The antenna mast of our underwater vehicle needs a backbone. Its plastic shells slip over it from above and are held down by one M16 x 1.5 nut, whose underside sits 140 mm over the hull's pad. The top shell's floor is 4 mm thick and must be clamped onto the shells below it.

The pad is your datum: a flat of 39 mm diameter with four M5 threads on a 28 mm circle. In its middle sits a cable gland with a flange 18 mm in diameter and 2 mm high, which your part must hold down. The cable comes up through the mast with its 9.5 mm plug already on.

The mast floods and must drain. Crews will grab it, so allow 150 N sideways at the top, 165 mm over the pad. One per vehicle, 50 a year, in sea water.

The plug decides the inside: a 10.5 mm bore passes it with 1 mm to spare. Outside I take 18 mm. At the flange, 150 N x 159 mm bends a section of 506 mm³ to 47 MPa before the drain hole raises it, comfortable for 6061-T6.

Everything is round, so the post is turned from bar and bored from both ends. The flange is 37 mm across and 6 mm thick, and the M5 heads just clear the post. A recess 2 mm deep in its underside traps the gland's flange.

The 18 mm part stops at 134 mm, below the top shell, so the nut squeezes the shells and not a shoulder. The M16 end runs on to 149 mm. A 3 mm hole just over the flange drains the bore.

The post is hard anodised, with the bolt seats left bare so that it shares the hull's zinc protection.

CAD program (build123d, mm):

```python
"""Mast post, standing on the hull's pad at z = 0. It is flooded, and its flange holds the cable gland down; it comes off over the cable's plug."""

import math
from build123d import *

EDGE = 0.5  # broken edges and lead-ins
PAD_R = 98  # the pad's height over the hull's axis, from which MAST_COLUMN_TOP and POST_TOP are measured too
MAST_COLUMN_TOP = 234
MAST_KEY = 1.5
POST_D, POST_BORE, POST_THREAD, POST_TOP = 18, 10.5, 16, 247  # its bore passes the antenna's plug
POST_FLANGE_D, POST_FLANGE_T, POST_PCD = 37, 6, 28
POST_DRAIN_D, POST_DRAIN_Z = 3, 9
CUP_FLANGE_D = 18
CUP_FLANGE_T = 2
THREADS = {3: (0.5, 2.5, 3.4), 4: (0.7, 3.3, 4.5), 5: (0.8, 4.2, 5.5), 6: (1, 5, 6.6)}
CLEAR = {d: row[2] for d, row in THREADS.items()}


def sin(degrees):
    return math.sin(math.radians(degrees))


def cos(degrees):
    return math.cos(math.radians(degrees))


def ring_of(radius, angles):
    return [(radius * cos(a), radius * sin(a)) for a in angles]


def facing(at, way, across=None):
    """A place at a point whose z axis points the given way."""
    return Location(Plane(origin=at, z_dir=way, x_dir=across) if across else Plane(origin=at, z_dir=way))


def on_tube(z, angle, radius):
    """A place on a round hull piece, facing outward, at an angle from the top."""
    return facing((radius * sin(angle), radius * cos(angle), z), (sin(angle), cos(angle), 0), (0, 0, 1))


def on_side(z, angle, radius):
    """A place on a small round piece, facing outward, at an angle from its x axis."""
    return on_tube(z, 90 - angle, radius)


def section(points):
    """The half section of a round piece."""
    with BuildSketch(Plane.XZ) as half:
        Polygon(*points, align=None)
    return half.sketch


POST_BOLTS = ring_of(POST_PCD / 2, (45, 135, 225, 315))
POST_SHOULDER = MAST_COLUMN_TOP - MAST_KEY - 0.5 - PAD_R


def post_profile():
    top, recess = POST_TOP - PAD_R, CUP_FLANGE_D / 2 + 0.05
    return [(POST_BORE / 2, CUP_FLANGE_T), (recess, CUP_FLANGE_T), (recess, 0.3), (recess + 0.3, 0), (POST_FLANGE_D / 2, 0),
            (POST_FLANGE_D / 2, POST_FLANGE_T), (POST_D / 2, POST_FLANGE_T), (POST_D / 2, POST_SHOULDER - EDGE), (POST_D / 2 - EDGE, POST_SHOULDER),
            (POST_THREAD / 2, POST_SHOULDER), (POST_THREAD / 2, top - 1), (POST_THREAD / 2 - 1, top), (POST_BORE / 2, top)]


with BuildPart() as post:
    revolve(section(post_profile()), Axis.Z)
    with Locations(*POST_BOLTS):
        Hole(CLEAR[5] / 2)
    with Locations(on_side(POST_DRAIN_Z, 90, POST_D / 2)):
        Hole(POST_DRAIN_D / 2, POST_D / 2)

result = post.part
```
